- The white front of a delivery robot's column, from the shoulder to the roof behind the head. It holds the advertising screen.
- Datum: floor, midway between the drive wheels; y rearward.
- Frame: three cross bars, front faces at y = -231, with 5.5 mm holes at x = ±113, z = 365, 700 and 965.
- Screen: glass 188 × 336 mm, body 205 × 352 × 5.5 mm, centred at z = 832; foam on the bars presses it forward.
- Speaker: 57 mm, screws on a 53 mm square, z = 592. Circuit board: holes 56 × 74 mm apart, z = 450. Both seat at y = -231.
- Black inner cover: screws at x = ±113, y = -219, z = 1,110; its side edges need locating.
- The head is screwed on a steel bracket inside the column. Its four feet, 156 mm wide overall, and its leads come in between z = 1,133 and 1,201.
- A stop button with a 16 mm neck stands on the roof.
- Side strips meet it at y = -146.
- Hands and knocks; the frame takes heavy pushes.
- 1,000 a year.

One injection moulding in ABS replaces a column front, a screen frame and the front end of the shoulder. The wall is 3.5 mm, because plastic has to flow from half way up to both ends of a very long part.

The column is 271 mm wide, enough for bosses in line with the bars' holes. A recess 16 mm deep runs down the front, with its floor at y = -242. The screen's glass fills a 190 × 338 mm window there, flush with the recess. Its body ends at y = -233, which leaves 2 mm to the bars for squeezed foam. The panel's 15.6 inch picture measures 344 × 194 mm, so 4 mm of it is lost at each end and 3 mm at each side: advertisements need a plain margin of 5 mm all round.

Every boss points rearward, along the tool's opening direction, so all screws are driven from behind and none shows from the front. Eight small pins locate the inner cover's edges. The speaker sounds through 55 holes of 2.4 mm.

The stop button's 16.2 mm hole lies across the opening direction. A jig drills it afterwards, which saves a slide in the tool.

The model, in FreeCAD:

```python
"""Front shell."""

import math
import FreeCAD as App
import Part
from FreeCAD import Vector

WALL, COLUMN_WALL = 3, 3.5  # the long front shell needs the thicker wall to fill
BOSS_D, PILOT_D = 8, 3.3  # bosses for 4.2 mm tapping screws
SMALL_BOSS_D, SMALL_PILOT_D = 6, 2.3  # for 2.9 mm tapping screws
CORNER_X, CORNER_Y, END_BOW, SIDE_BOW = 138, 162, 6, 3
SHOULDER_Z, SHOULDER_R, SHOULDER_SEAM, CREASE_R = 253, 89, 146, 8
RIM = dict(cx=149, cy=164, front=0, rear=0)  # where white meets black
RIM_R = 63
RIM_Y = RIM["cy"] + RIM_R
FLARE_X = 275  # the column sweeps out into the shoulder about this line
FLARE_Z = 412
FLANK = (97.5, 214, 40, 34)  # white side of the column: centre x, y, radius, bevel
COVER_Y = 202  # black face toward the trays
NECK_SCREW = (-219, 1110)  # two screws hold the front cover's top: y, z
COVER_PIN_D, COVER_PIN, COVER_PIN_Z = 4, (128.8, -221), (480, 650, 820, 990)  # pins in the front shell locate the cover's edges
NECK_Z, NECK_R, NECK_TILT, NECK_RUN = 1060, 100, 36, 74
ROOF_R, ROOF_TURN, ROOF_RUN = 60, 44, 28
RECESS_Y, RECESS_W, RECESS_Z, RECESS_OPEN, RECESS_RAMP = -242, 196, (386, 1130), 9, (44, 16)
AD_W, AD_H, AD_R, AD_Z = 190, 338, 3, 832  # window for the 15.6 inch panel
SPEAKER_Z, GRILLE_D, GRILLE = 592, 2.4, [(8, 6), (16, 12), (23.5, 16), (31, 20)]  # rings of holes: radius, count
NECK_WINDOW = (168, 1133, 1201)  # under the head: width, from, to
BRACKET_T = 3
TUBE_D = 20
BAR_Z = (365, 700, 965)
BAR_SCREW_X = 113
LIGHT_BOARD_AT = (-231, 450)
LIGHT_HOLES = (56, 74)
SPEAKER_Y, SPEAKER_PITCH = -231, 53
STOP_BACK, STOP_HOLE = 15, 16.2  # stop button: from the end of the roof, and its standard 16 mm panel hole


def tan(degrees):
    return math.tan(math.radians(degrees))


def quarters(x, y):
    return [(sx * x, sy * y) for sx in (1, -1) for sy in (1, -1)]


def both_sides(x, *rest):
    return [(sx * x, *rest) for sx in (1, -1)]


def plan(r, z=0, cx=CORNER_X, cy=CORNER_Y, front=END_BOW, rear=END_BOW, side=SIDE_BOW):
    """Four corner arcs of radius r, joined by bows that leave them at the given angles."""
    def at(x, y, angle):
        a = math.radians(angle)
        return Vector(x + r * math.cos(a), y + r * math.sin(a), z)

    corners = [(cx, cy, side, 90 - rear), (-cx, cy, 90 + rear, 180 - side),
               (-cx, -cy, 180 + side, 270 - front), (cx, -cy, 270 + front, 360 - side)]
    edges = []
    for a, b, bow in zip(corners, corners[1:] + corners[:1], (rear, side, front, side)):
        x, y, start, stop = a
        p, q = at(x, y, stop), at(*b[:3])
        edges.append(Part.Arc(at(x, y, start), at(x, y, (start + stop) / 2), p).toShape())
        if bow:
            middle = (p + q) * 0.5 + (q - p).cross(Vector(0, 0, 1)) * (tan(bow / 2) / 2)
            edges.append(Part.Arc(p, middle, q).toShape())
        else:
            edges.append(Part.LineSegment(p, q).toShape())
    return Part.Wire(edges)


def rounded(width, low, high, r, y):
    """An upright rounded rectangle at y, from low to high."""
    wire = plan(r, 0, width / 2 - r, (high - low) / 2 - r, 0, 0, 0)
    return wire.rotated(Vector(0, 0, 0), Vector(1, 0, 0), 90).translated(Vector(0, y, (low + high) / 2))


def block(x, y, z):
    """A box between two limits along each axis."""
    (x0, x1), (y0, y1), (z0, z1) = sorted(x), sorted(y), sorted(z)
    return Part.makeBox(x1 - x0, y1 - y0, z1 - z0, Vector(x0, y0, z0))


def peg(at, way, d, length, draft=0.5):
    """A boss or pin: d across at its seat, widening along way."""
    return Part.makeCone(d / 2, d / 2 + length * tan(draft), length, Vector(*at), way)


def pilot(at, way, d, depth):
    """A cored hole for a tapping screw."""
    return peg(at, way, d, depth, -0.55)


FAR = 320  # past every outline
UP = Vector(0, 0, 1)
FORE = Vector(0, -1, 0)


def flank(x, y, r, start, stop):
    """Plan of what lies outside the column's side: an arc and its two tangents; the angles are those of its normal, from +x toward the front."""
    centre = Vector(x, -y, FLARE_Z)

    def normal(angle):
        return Vector(math.cos(math.radians(angle)), -math.sin(math.radians(angle)), 0)

    p, middle, q = [centre + normal(a) * r for a in (start, (start + stop) / 2, stop)]
    first = p - normal(start + 90) * 95
    last = q + normal(stop + 90) * 50
    lines = Part.makePolygon([q, last, Vector(FLARE_X - 15, last.y, FLARE_Z), Vector(FLARE_X - 15, first.y, FLARE_Z), first, p])
    return Part.Face(Part.Wire([Part.Arc(p, middle, q).toShape()] + lines.Edges))


def beside(face):
    """What is cut from both sides of the column: its flank runs up and sweeps out at the foot."""
    column = face.extrude(UP * (NECK_Z - FLARE_Z))
    foot = face.revolve(Vector(FLARE_X, 0, FLARE_Z), FORE, 90)
    side = column.fuse(foot)
    return [side, side.mirror(Vector(0, 0, 0), Vector(1, 0, 0))]


def lean(v, angle):
    """Tilt a direction back from the front."""
    return App.Rotation(Vector(1, 0, 0), -angle).multVec(v)


TILT_AXIS = Vector(-1, 0, 0)
NECK_AXIS = Vector(0, NECK_R - RIM_Y, NECK_Z)
NECK_WAY = lean(UP, NECK_TILT)
ROOF_WAY = lean(UP, NECK_TILT + ROOF_TURN)
ROOF_UP = lean(FORE, NECK_TILT + ROOF_TURN)
ROOF_AXIS = NECK_AXIS + lean(FORE, NECK_TILT) * (NECK_R - ROOF_R) + NECK_WAY * NECK_RUN
ROOF_END = ROOF_AXIS + ROOF_UP * ROOF_R + ROOF_WAY * ROOF_RUN


def neck(face, past=0):
    """A level section of the front column, carried back under the head and on into the roof."""
    bent = [face.revolve(NECK_AXIS, TILT_AXIS, NECK_TILT)]
    face = face.rotated(NECK_AXIS, TILT_AXIS, NECK_TILT)
    bent.append(face.extrude(NECK_WAY * NECK_RUN))
    face = face.translated(NECK_WAY * NECK_RUN)
    bent.append(face.revolve(ROOF_AXIS, TILT_AXIS, ROOF_TURN))
    face = face.rotated(ROOF_AXIS, TILT_AXIS, ROOF_TURN)
    bent.append(face.extrude(ROOF_WAY * (ROOF_RUN + past)))
    return bent


def behind_rim():
    """All that lies behind the front column's white rim, seen from the side."""
    low = [NECK_AXIS + lean(FORE, a) * NECK_R for a in (0, NECK_TILT / 2, NECK_TILT)]
    high = [ROOF_AXIS + lean(FORE, NECK_TILT + a) * ROOF_R for a in (0, ROOF_TURN / 2, ROOF_TURN)]
    over = ROOF_END + ROOF_UP * 120
    lines = Part.makePolygon([high[2], ROOF_END, over, Vector(0, 0, over.z), Vector(0, 0, FLARE_Z - 30), Vector(0, -RIM_Y, FLARE_Z - 30), low[0]])
    wire = Part.Wire([Part.Arc(*low).toShape(), Part.LineSegment(low[2], high[0]).toShape(), Part.Arc(*high).toShape()] + lines.Edges)
    return Part.Face(wire.translated(Vector(-FAR, 0, 0))).extrude(Vector(2 * FAR, 0, 0))


def white_skin(inset=0):
    """The column with its end of the shoulder, solid. With an inset it is the room inside, open below and at the seam."""
    x, y, r, bevel = FLANK
    past = 30 if inset > 1 else 0
    outline = plan(SHOULDER_R - inset, SHOULDER_Z - past)
    rise = UP * (NECK_Z - SHOULDER_Z + past)
    wall = outline.extrude(rise)
    skin = Part.Face(outline).extrude(rise)
    skin = skin.common(block((-FAR, FAR), (-(SHOULDER_SEAM - past / 6), -FAR), (0, 1400)))
    skin = skin.cut(beside(flank(x, y, r - inset, 1, bevel)))

    def on_wall(e):
        span = e.LastParameter - e.FirstParameter
        return all(Part.Vertex(e.valueAt(e.FirstParameter + t * span)).distToShape(wall)[0] < 1e-3 for t in (0.3, 0.7))

    creases = [e for e in skin.Edges
               if min(v.Z for v in e.Vertexes) > SHOULDER_Z + 1 and e.CenterOfMass.z < NECK_Z - 1 and on_wall(e)]
    skin = skin.makeFillet(CREASE_R - inset, creases)
    skin = skin.cut(block((-FAR, FAR), (-175, 0), (FLARE_Z, 1400)))
    top = max(skin.Faces, key=lambda f: f.CenterOfMass.z)
    return skin.multiFuse(neck(top, past / 6))


def recess(grow=0):
    """The long shallow hollow in the front column."""
    sections = []
    for y, wide, low, high, r in ((RECESS_Y + grow, grow / 2, grow / 4, grow / 2, 12),
                                  (RECESS_Y - 18 + grow, RECESS_OPEN + grow / 2, RECESS_RAMP[0] + grow / 4, RECESS_RAMP[1] + grow / 2, 26)):
        sections.append(rounded(RECESS_W + 2 * wide, RECESS_Z[0] - low, RECESS_Z[1] + high, r, y))
    return Part.makeLoft(sections, True, True)


def opening():
    """The space for the black covers and the trays, inside the white rim."""
    space = Part.Face(plan(RIM_R, SHOULDER_Z - 40, **RIM)).extrude(UP * (NECK_Z - SHOULDER_Z + 40))
    return space.fuse(behind_rim()).removeSplitter()


def crown(x, r):
    """How far the front or rear bow of the plan of radius r lies from the middle, at x."""
    bow = CORNER_X / math.sin(math.radians(END_BOW))
    return CORNER_Y - bow * math.cos(math.radians(END_BOW)) + math.sqrt((bow + r) ** 2 - x * x)


STOP_AT = ROOF_END - ROOF_WAY * STOP_BACK + ROOF_UP * (crown(0, SHOULDER_R) - RIM_Y)
TUBE_Y = COVER_Y + WALL + BRACKET_T + TUBE_D  # outer face of the tubes
BAR_Y = TUBE_Y + BRACKET_T
FRONT_BOSSES = [(x, -BAR_Y, z) for z in BAR_Z for x in (-BAR_SCREW_X, BAR_SCREW_X)]
NECK_BOSSES = both_sides(BAR_SCREW_X, *NECK_SCREW)
SPEAKER_BOSSES = [(x, SPEAKER_Y, SPEAKER_Z + z) for x, z in quarters(SPEAKER_PITCH / 2, SPEAKER_PITCH / 2)]
LIGHT_BOSSES = [(x, LIGHT_BOARD_AT[0], LIGHT_BOARD_AT[1] + z) for x, z in quarters(LIGHT_HOLES[0] / 2, LIGHT_HOLES[1] / 2)]


def cover_pins():
    return [peg((x, y, z), FORE, COVER_PIN_D, 22) for x, y in both_sides(*COVER_PIN) for z in COVER_PIN_Z]


def front_shell_room():
    """The room inside the shell and its opening, around the bosses and pins."""
    room = white_skin(COLUMN_WALL).cut(recess(COLUMN_WALL))
    room = room.fuse(opening())
    bosses = [peg(at, FORE, BOSS_D, 30) for at in FRONT_BOSSES + NECK_BOSSES]
    bosses += [peg(at, FORE, SMALL_BOSS_D, 12) for at in SPEAKER_BOSSES + LIGHT_BOSSES]
    room = room.cut(bosses + cover_pins())
    pilots = [pilot(at, FORE, PILOT_D, 19.5) for at in FRONT_BOSSES + NECK_BOSSES]
    pilots += [pilot(at, FORE, SMALL_PILOT_D, at[1] - RECESS_Y - 1.8) for at in SPEAKER_BOSSES + LIGHT_BOSSES]
    return room.multiFuse(pilots)


def front_shell_moulding():
    shell = white_skin().cut(recess())
    shell = shell.cut(front_shell_room())
    windows = [rounded(AD_W, AD_Z - AD_H / 2, AD_Z + AD_H / 2, AD_R, -150),
               rounded(NECK_WINDOW[0], NECK_WINDOW[1], NECK_WINDOW[2], 6, -150)]
    cuts = [Part.Face(w).extrude(FORE * 120) for w in windows]
    cuts.append(Part.makeCylinder(GRILLE_D / 2, 120, Vector(0, -150, SPEAKER_Z), FORE))
    for r, count in GRILLE:
        for i in range(count):
            a = 2 * math.pi * i / count
            cuts.append(Part.makeCylinder(GRILLE_D / 2, 120, Vector(r * math.cos(a), -150, SPEAKER_Z + r * math.sin(a)), FORE))
    return shell.cut(cuts)


shell = front_shell_moulding()
shell = shell.cut(Part.makeCylinder(STOP_HOLE / 2, COLUMN_WALL + 2, STOP_AT + ROOF_UP, ROOF_UP * -1))

result = shell.removeSplitter()
Part.show(result)
```
